On a drone's gimbal the camera has its pitch motor on one side, which pulls it round the roll axis. We want the plug on the other side to weigh against it.

The camera's free flank is flat and lies 24.5 mm from the roll axis. It has a round hole of 16.6 mm, through a wall at least 1.2 mm thick, by which the pitch motor's screws are reached. Two screw heads of a trim weight also stand on this flank, and come as near as 10.7 mm to the hole's centre. The plug closes that hole against dust and must come off again for service. It should bring at least 200 g mm about the roll axis. Nothing may reach further than 32 mm from that axis, so that the camera keeps its room to roll.

It sees only its own inertia, under 2 N in a hard landing. Visible, outdoors. 20,000 a year.

Mass in little room decides the material. In aluminium a head of the same width would have to stand about 9 mm out to give the moment, which is 33.5 mm from the axis and too far. A wider one does not help: at 21 mm across, where it all but touches the trim weight's screws, its edge would still reach about 33 mm. Zinc has two and a half times the density and die-casts cleanly.

The head is 18.4 mm across and 4 mm high, and a plug of 16.5 mm goes 1.1 mm into the hole, less than the wall's thickness. Together that is about 1,270 mm³, or 8.5 g. With its centre some 26 mm out it brings about 220 g mm. The rounded outer edge stays just under 30 mm from the axis.

The plug centres the cap with 0.05 mm of play a side. The head overlaps the hole by 0.9 mm, which covers the gap. Adhesive film holds it, so it can be lifted for the screws. The die parts under the rim; the head leans by 1.5° and the plug tapers slightly, so both halves draw. Only the head is painted: coats of about 0.03 mm on plug and hole would use up the play, so both are masked.

The part in CadQuery (millimetres):

```python
"""Camera cap. The origin is the middle of the hole, on the camera's flank; +z points into the camera and meets the roll axis at z = 24.5."""

import math
import cadquery as cq

DIE_DRAFT = 1.5
ACCESS_D = 16.6
CAP_H = 4  # the cap on the free side weighs against the pitch motor


def slope(degrees):
    return math.tan(math.radians(degrees))


r = ACCESS_D / 2
cap = (
    cq.Workplane("XZ")
    .polyline([(0, -CAP_H), (r + 0.9 - CAP_H * slope(DIE_DRAFT), -CAP_H), (r + 0.9, 0), (r - 0.05, 0), (r - 0.1, 1.1), (0, 1.1)])
    .close()
    .revolve(360, (0, 0, 0), (0, 1, 0))
    .faces("<Z")
    .edges("%CIRCLE")
    .fillet(1)
)

result = cap
```
